- Keeps dust and water jets (IP55) out of a motor's encoder, between a plastic cap and a cast and painted metal face.
- Groove in the cap's underside: 2 wide, 1.6 deep. The cap seats metal-to-plastic beside it.
- Groove centre line, from the motor axis: a 53 circle; on one side a straight-sided nose 24.4 wide, reaching 27.5; four inward hollows of radius 4.4 round the screws, which stand on a 39 square; corners about 1.4.
- Fitters lay it in the cap and then turn the cap over, so it must not drop out.
- The metal face reaches about 110 °C.
- 10,000 a year.

The groove fixes the path; the section and the grip are open. A strip 1.3 wide and 2.0 high is squeezed by 0.4, a fifth of its height. It fills 2.6 of the groove's 3.2 mm², so the rubber has somewhere to go and the cap can seat.

A strip narrower than its groove would fall out when the cap is turned over. Eight round nubs, 2.2 across, jam in the 2.0 groove and hold it. They begin 0.4 above the face that meets the metal, so the sealing line itself stays even. Over a nub's length of 2.2 there are 7.5 mm³ of rubber for 7.0 mm³ of groove. The 0.5 mm³ too much moves along the groove, into the free 0.6 mm² beside the strip, and takes up about 0.4 mm of it at each end of the nub, so the cap still seats.

NBR of a 120 °C grade suits the heat. The mould parts halfway up the strip, which keeps the flash line away from both sealing faces.

CAD program (build123d, mm):

```python
"""Cap seal."""

from functools import cache
from math import cos, radians, sin
from build123d import *

CAP_D = 53
CAP_SCALLOP = 4.4
CAP_SCREW_PITCH = 39
NOSE_W, NOSE_Y = 24.4, 27.5
SEAL_DEPTH = 1.6
SEAL_W = 1.3
SEAL_H = 2
SEAL_NUB = 2.2


def polar(radius, angle):
    return radius * cos(radians(angle)), radius * sin(radians(angle))


def level(z):
    return Plane.XY.offset(z)


CAP_SCREWS = [(i * CAP_SCREW_PITCH / 2, j * CAP_SCREW_PITCH / 2) for i, j in ((1, 1), (-1, 1), (-1, -1), (1, -1))]


def cap_outline(inset=0):
    """The drum with its nose and the four hollows that clear the screws."""
    with BuildSketch() as outline:
        Circle(CAP_D / 2 - inset)
        Rectangle(NOSE_W - 2 * inset, NOSE_Y - inset, align=(Align.CENTER, Align.MIN))
        with Locations(*CAP_SCREWS):
            Circle(CAP_SCALLOP + inset, mode=Mode.SUBTRACT)
        corners = [v for v in outline.vertices() if abs(v.Y) > 1]
        fillet(corners, max(1.4 - inset / 2, 0.8))
    return outline.sketch


@cache
def make_cap_seal():
    """Eight nubs are wider than the groove, and keep the seal in it whichever way the cap is held."""
    with BuildPart() as seal:
        with BuildSketch():
            add(cap_outline(SEAL_W / -2))
            add(cap_outline(SEAL_W / 2), mode=Mode.SUBTRACT)
        extrude(amount=SEAL_H)
        with BuildSketch(level(SEAL_H - SEAL_DEPTH)):
            with Locations(*[polar(CAP_D / 2, side + way * 22) for side in (0, 180, 270) for way in (1, -1)], (7, NOSE_Y), (-7, NOSE_Y)):
                Circle(SEAL_NUB / 2)
        extrude(amount=SEAL_DEPTH)
    return seal.part


result = make_cap_seal()
```
